- Movable shelf behind a cabinet door, for discs, games and papers up to 5 kg. It may sag 3 mm.
- The bay is 370 mm wide. Depths are from the cabinet's front: the door's back lies at 18, with screw heads 4 mm behind it, and the cabinet's back at 388.
- Four steel pins carry it, at depths 72 and 352 on both walls. Each has a ledge 10 wide that reaches 12 mm from the wall, and a 1.2 mm upright plate against the wall.
- The user lifts it out past the open door and sets it at another height, without tools.
- The front edge takes 1 mm edging.
- Two to a cabinet, 4,000 a year.

Loose fit decides the width. The pins' upright plates leave 370 − 2.4 = 367.6 mm, so the shelf is 366 mm wide with 0.8 mm free at each end. That is enough to lift and tilt it, yet its ends still stand close to the plates and keep the pins from working out of their holes. It bears on about 10 mm of each ledge.

From front to back it is 336 mm with its edging. It lies from 50 to 386, which clears the door's screw heads and leaves 2 mm at the back. All four pins are then well under it, 22 mm from the front edge and 34 from the rear.

The material is 15 mm veneered MDF. With E = 3000 MPa, 50 N spread over the width sags it about 0.1 mm. It has no holes at all: the router trims it to size, and the front edge is banded.

CAD program (CadQuery, mm):

```python
"""Loose shelf, drawn without its edging.

y = 0 is the front of the edging, 50 behind the cabinet's front; z = 0 is the shelf's underside.
"""

import cadquery as cq

WIDTH = 1200
BOARD = 15  # MDF, bought with 0.5 beech veneer on both faces, and listed as MDF
OPEN_BAY_W = 400
INNER_W = WIDTH - 2 * BOARD
DOOR_BAY_W = (INNER_W - OPEN_BAY_W) / 2 - BOARD
LIPPING = 1
BACK_Y = 388
LOOSE_Y, LOOSE_PLAY = 50, 2
LOOSE_W, LOOSE_DEPTH = DOOR_BAY_W - 2 * LOOSE_PLAY, BACK_Y - LOOSE_Y - LOOSE_PLAY

shelf = (
    cq.Workplane("XY", origin=(0, LIPPING, 0))
    .box(LOOSE_W, LOOSE_DEPTH - LIPPING, BOARD, centered=(True, False, False))
)

result = shelf
```
